- Joins a graphite piston to the ball joint on its rod. Low moving mass matters.
- Datum: its open front. A bronze cap with an M14 x 1 thread reaches 6.3 mm in and clamps a pad, 12.7 mm across and 3.5 mm thick; 4 N m.
- Piston: web face 12.8 mm behind the datum, web 7.9 mm thick, hole 5.1 mm. The recess around this part is 25.8 mm wide.
- A gasket, 10 mm across, lies in a 12 mm seat in the web; the web around it must be met squarely.
- Behind the web: a 1.5 mm washer and an M5 nut, 4.7 mm high, tightened to 1.6 N m.
- Loads: 581 N push, 526 N pull; up to 800 N from the rod toward the piston for a moment at the rear stop.
- -20 to +90 °C, dry air. 1,500 a year.

One turned piece holds the joint and clamps the piston. In 6061-T6 it weighs about 10 g; in steel it would be 29 g, all of it moving. Nickel plating protects it.

Thread and floor are cut in one chucking, so the pad sits square. The M14 thread is 8 mm deep and the floor lies at 9.8 mm, where cap and pad end, with 3 mm of metal behind it. The outside is 22 mm, which leaves 1.9 mm round it in the recess and a broad face on the graphite outside the gasket.

The M5 stem is 16 mm long: web, washer and nut take 14.1 mm. 1.6 N m makes about 1,600 N, or 113 MPa on the thread's 14.2 mm². Aluminium outgrows graphite when hot and loses part of that clamp, which is the price of the low mass, so the torque must not be reduced.

Two flats, 20 mm across, hold the coupling while the cap is tightened.

CAD program (build123d, mm):

```python
"""Coupling. Mouth at z = 0, stem toward +z."""

from build123d import *

STROKE = 25
M5 = 5
M14, M14_PITCH = 14, 1
M14_DRILL = M14 - M14_PITCH
EDGE = 0.3  # broken edges
LEAD = 0.5  # lead-in chamfers
LENGTH = 110 + STROKE
PORT_FRONT, PORT_REAR = 39, 11.6  # air ports in the cylinder's body, each from the body's nearer end; this part's length follows from them
CLIP_LAND = 1.8
CLIP_GROOVE_D = 46.5
HEAD_CLIP = dict(d=CLIP_GROOVE_D, t=1.75, back=4.2, neck=2, lug=5.6, eye=2.5, spread=24)
HEAD_RECESS = CLIP_LAND + HEAD_CLIP["t"]
PORT_TO_SHOULDER = 8
PILOT_L = 1.5
SPIGOT_L = 5.5
PORT_TO_SPIGOT = PORT_TO_SHOULDER + PILOT_L
BUMPER_T = 4
BUMPER_SEAT = 2
FRONT_PORT_Z, REAR_PORT_Z = PORT_FRONT - HEAD_RECESS, PORT_REAR - HEAD_RECESS
FRONT_HEAD_L = FRONT_PORT_Z + PORT_TO_SPIGOT + SPIGOT_L
REAR_HEAD_L = REAR_PORT_Z + PORT_TO_SPIGOT + SPIGOT_L
PISTON_WEB = 7.9
WASHER_T = 1.5
COUPLING_D, COUPLING_FLATS = 22, 20
CAP_FLANGE = 3
CAP_SPIGOT = 6.5
CAP_GAP = 0.2
PAD_T = 3.5
COUPLING_THREAD, COUPLING_FLATS_L = 8, 5
COUPLING_FLOOR = CAP_SPIGOT - CAP_GAP + PAD_T
STEM_L = 16
FRONT_BUMPER_Y = HEAD_RECESS + FRONT_HEAD_L - BUMPER_SEAT
REAR_BUMPER_Y = LENGTH - HEAD_RECESS - REAR_HEAD_L + BUMPER_SEAT
CAP_Y = FRONT_BUMPER_Y + BUMPER_T
COUPLING_Y = CAP_Y + CAP_FLANGE + CAP_GAP
NUT_Y = REAR_BUMPER_Y - BUMPER_T - STROKE
WASHER_Y = NUT_Y - WASHER_T
WEB_Y = WASHER_Y - PISTON_WEB
COUPLING_L = WEB_Y - COUPLING_Y
UP = (Align.CENTER, Align.CENTER, Align.MIN)


def bore(d, depth, lead):
    """A flat-bottomed bore, or a thread at its major diameter, down from z = 0, with its lead-in."""
    with BuildPart() as hole:
        with BuildSketch(Plane.XZ):
            Polygon((0, 0), (0, -depth), (d / 2, -depth), (d / 2, -lead), (d / 2 + lead, 0), align=None)
        revolve(axis=Axis.Z)
    return hole.part


def facing_down(z):
    return Plane(origin=(0, 0, z), x_dir=(1, 0, 0), z_dir=(0, 0, -1))


def flats(across, start, length):
    """What two spanner flats take, above and below the axis."""
    with BuildPart() as cut:
        with BuildSketch(Plane.XY.offset(start)):
            with GridLocations(0, 2 * across, 1, 2):
                Rectangle(2 * across, across)
        extrude(amount=length)
    return cut.part


with BuildPart() as coupling:
    Cylinder(COUPLING_D / 2, COUPLING_L, align=UP)
    chamfer(coupling.edges().filter_by(GeomType.CIRCLE), EDGE)
    with Locations((0, 0, COUPLING_L)):
        Cylinder(M5 / 2, STEM_L, align=UP)
    chamfer(coupling.edges().sort_by(Axis.Z)[-1], LEAD)
    with Locations(facing_down(0)):
        add(bore(M14, COUPLING_THREAD, EDGE), mode=Mode.SUBTRACT)
        Hole(M14_DRILL / 2, COUPLING_FLOOR)
    add(flats(COUPLING_FLATS, 0, COUPLING_FLATS_L), mode=Mode.SUBTRACT)

result = coupling.part
```
